- Four of these take the eye bolts by which a switchgear cabinet is craned; we need 2,000 a year.
- Datum: the eye bolt's axis, at the underside of the roof.
- Roof: 2 mm sheet with a 13.5 hole on the axis. The eye bolt is M12. On site an M12 x 30 roof bolt replaces it.
- Frame rail: an upright face 15 outward from the axis, flat up to 4 below the roof. It has two 9 mm holes, 25 to either side of the axis and 25 below the roof. M8 x 16 bolts come through its 2 mm web from outside.
- Load: the cabinet weighs up to 500 kg. If only two diagonal slings pull, each eye takes 500 x 9.81 / 2 = 2.45 kN upward.
- Indoors, up to 35 °C.

The eye pulls 15 inside the rail's face, so the block has to turn an upward pull into a load on two side bolts. A solid piece of mild steel does this without welding: 30 x 40 bar, sawn to 70, drilled, tapped and zinc plated.

The M12 thread runs through the full 40 of height, so eye bolt and roof bolt both find enough thread. It stands in the middle of the 30 width, with 9 of steel on either side.

Two M8 threads cross the block at 50 pitch. That leaves 15 of steel between them and the M12 bore. Each bolt has 16 - 2 = 14 of thread in the block.

The offset gives 2450 x 15 = 36.8 N m. The block leans on the upper end of the rail's flat, 21 above the bolts, so they pull with 36.8 / 0.021 = 1.75 kN together, or about 0.9 kN each.

The model, in FreeCAD:

```python
"""Lifting block. Tapped M12 for an eye bolt; on site a roof bolt takes its place."""

import FreeCAD as App
import Part
from FreeCAD import Vector

WIDTH = 600
FRAME_T = 2
POST_W = 20
POST_X = WIDTH / 2 - POST_W  # inner face of the posts
RAIL_X = POST_X - FRAME_T  # inner face of the depth rails
RAIL_H = 50
LIFT_X = 263
LIFT_BOLTS = (-25, 25)

half = RAIL_X - LIFT_X
lug = Part.makeBox(2 * half, 70, 40, Vector(-half, -35, -40))
lug = lug.cut(Part.makeCylinder(12 / 2, 40, Vector(0, 0, -40)))
for y in LIFT_BOLTS:
    lug = lug.cut(Part.makeCylinder(8 / 2, 2 * half, Vector(-half, y, -RAIL_H / 2), Vector(1, 0, 0)))

result = lug
Part.show(result)
```
